The hub of a robot arm has a grease-filled reducer on one side and a dry well with screw heads on the other. A plug must keep the two apart and lead the grease outlet to the outside. Two joints use the same piece.

Depths count inward from the inner face of the well's cover:
- a bore of 76 mm ends on a ledge at a depth of 66, with a 68 mm opening behind it. In one joint the bore is 9 mm long, in the other 26;
- the screw heads leave a circle 156 mm across free;
- the cover is 3 mm thick, with a 25 mm hole in its middle, and is fitted after the plug;
- the outlet is closed by a taper plug M10×1, which must be reached with the cover on.

Grease pressure while filling must not push the plug out. 2,000 a year.

One turned piece does both jobs: a disc that seals and a neck that leads out.

The disc is 8 mm thick, so it fits the shorter of the two bores. At 76.08 mm it is pressed in and lands on the ledge. Aluminium 6061-T6 is soft enough to follow the bore and stay tight.

From there a neck of 36 mm rises to the cover and steps down to 24, which passes the cover's hole and ends flush with its outside. The shoulder lies under the cover. If the grease pushes, the cover holds the plug, not only the press fit.

A 9 mm way runs through the whole length, with an M10×1 thread at the outer end for the taper plug. At 36 mm the neck stays far inside the ring of screw heads, so a key still reaches them with the plug in place.

CAD program (FreeCAD, mm):

```python
"""Hub plug."""

import FreeCAD as App
import Part
from FreeCAD import Vector

TAPER_PLUG = {10: (1, 8), 20: (1.5, 10)}  # DIN 906: pitch and length; the grease ports are tapped for these
COVER_THICK = 3
HUB_PLUG_D, HUB_PLUG_LONG, HUB_PLUG_NECK = 76, 66, 24  # shuts the reducer's output side and brings its grease outlet out through the cover
EDGE = 0.5


def turned(profile):
    """A profile of (radius, z) revolved about the Z axis."""
    points = [Vector(r, 0, z) for r, z in profile]
    face = Part.Face(Part.makePolygon([*points, points[0]]))
    return face.revolve(Vector(0, 0, 0), Vector(0, 0, 1), 360)


def hole(d, deep):
    """A round cutter that goes down from the plug's upper end."""
    return Part.makeCylinder(d / 2, deep + 1, Vector(0, 0, COVER_THICK - deep))


# both ends chamfered
r_plug, r_shoulder, r_neck = (HUB_PLUG_D + 0.08) / 2, (HUB_PLUG_NECK + 12) / 2, HUB_PLUG_NECK / 2
plug = turned([
    (0, -HUB_PLUG_LONG),
    (r_plug - EDGE, -HUB_PLUG_LONG),
    (r_plug, -HUB_PLUG_LONG + EDGE),
    (r_plug, 8 - HUB_PLUG_LONG),
    (r_shoulder, 8 - HUB_PLUG_LONG),
    (r_shoulder, 0),
    (r_neck, 0),
    (r_neck, COVER_THICK - EDGE),
    (r_neck - EDGE, COVER_THICK),
    (0, COVER_THICK),
])

# grease outlet, with the fine thread in which a taper plug or a grease nipple draws tight
thread, thread_deep = 10, 13
pitch, _ = TAPER_PLUG[thread]
plug = plug.cut(hole(thread - pitch, HUB_PLUG_LONG + COVER_THICK + 1))
plug = plug.cut(hole(thread, thread_deep))

result = plug
Part.show(result)
```
